Each wheel of a 10-inch balance bike has its hub hung in twelve of these, so 24 a bike and 720,000 a year.

Measure from the wheel's middle, along the axle and out from it. The hub's flange is 1.5 mm sheet with its outer face 30 mm along; the hole is 2.6 mm, 17 mm out. At the rim, a bought nipple for 2 mm spokes (FG 2.3 thread, 56 tpi) seats 68.5 mm out and 3 mm along, on the flange's side. The nipple's head stands 2 mm beyond its seat, and its thread is 9 mm long. It tilts to line up with the spoke. There is no drive or brake torque, so the spoke runs straight out.

It has to be tensioned and trued from the rim. In a kerb hit, assume one spoke takes the whole 500 N. Wet use.

A wire in tension is all the wheel needs here. The spoke is 2 mm spring steel: headed, bent and thread rolled, which are quick steps with no chips at 720,000 a year.

A head 4 mm across and 1.2 mm thick sits on the flange's outer face and can't pull through the 2.6 mm hole. The wire goes through the sheet and turns about 65° on a 4 mm radius, so that it points straight at its nipple seat.

The thread is 10 mm long, a little more than the nipple's 9 mm. It is rolled up to 2.3 mm from the 2 mm wire, so no metal is cut away. The wire ends 1.5 mm past the seat, inside the nipple's 2 mm head: the thread then supports the head, and no point sticks out towards the tube.

The spoke slopes 25°, so 500 N becomes 553 N along it. Over a thread core of about 2.4 mm² that is 230 MPa, low for spring steel. The thread is masked when the spoke is painted black.

CAD program (OpenSCAD, mm):

```openscad
// Spoke.

$fn = 96;

RIM_INNER_D = 134;
RIM_BED = 2.6;
SPOKE_D = 2;
SPOKE_BEND_R = 4;
SPOKE_HEAD = [4, 1.2];
SPOKE_CIRCLE_R = 17;
SPOKE_THREAD_D = 2.3;
SPOKE_THREAD_L = 10;
NIPPLE_HEAD_H = 2;
NIPPLE_STAGGER = 3;
NIPPLE_SINK = 1.1;
FLANGE_T = 1.5;
FLANGE_Z = 30;
BED_R = RIM_INNER_D / 2 + RIM_BED;
SPOKE_ELBOW = [SPOKE_CIRCLE_R, 0, FLANGE_Z - FLANGE_T - 1.2];
NIPPLE_SEAT = [BED_R - NIPPLE_SINK, 0, NIPPLE_STAGGER];
SPOKE_WAY = (NIPPLE_SEAT - SPOKE_ELBOW) / norm(NIPPLE_SEAT - SPOKE_ELBOW);
SPOKE_END = NIPPLE_SEAT + SPOKE_WAY * (NIPPLE_HEAD_H - 0.5);

eps = 0.01;

// The bend starts and ends this far from the elbow
bend_a = acos(-SPOKE_WAY.z);
bend_l = SPOKE_BEND_R * tan(bend_a / 2);
bend_end = SPOKE_ELBOW + SPOKE_WAY * bend_l;
bend_z = SPOKE_ELBOW.z + bend_l;

module wire() {
    // From the head down to the bend
    translate([SPOKE_CIRCLE_R, 0, bend_z - eps])
        cylinder(d = SPOKE_D, h = FLANGE_Z - bend_z + 2 * eps);

    translate([SPOKE_CIRCLE_R + SPOKE_BEND_R, 0, bend_z])
        rotate([90, 0, 0])
            rotate(180)
                rotate_extrude(angle = bend_a)
                    translate([SPOKE_BEND_R, 0])
                        circle(d = SPOKE_D);

    // From the thread back to the bend
    translate(SPOKE_END)
        rotate([0, -bend_a, 0])
            translate([0, 0, SPOKE_THREAD_L - eps])
                cylinder(d = SPOKE_D,
                         h = norm(SPOKE_END - bend_end) - SPOKE_THREAD_L + 2 * eps);
}

module head() {
    translate([SPOKE_CIRCLE_R, 0, FLANGE_Z])
        cylinder(d = SPOKE_HEAD[0], h = SPOKE_HEAD[1]);
}

module thread() {
    translate(SPOKE_END)
        rotate([0, -bend_a, 0])
            cylinder(d = SPOKE_THREAD_D, h = SPOKE_THREAD_L);
}

union() {
    wire();
    head();
    thread();
}
```
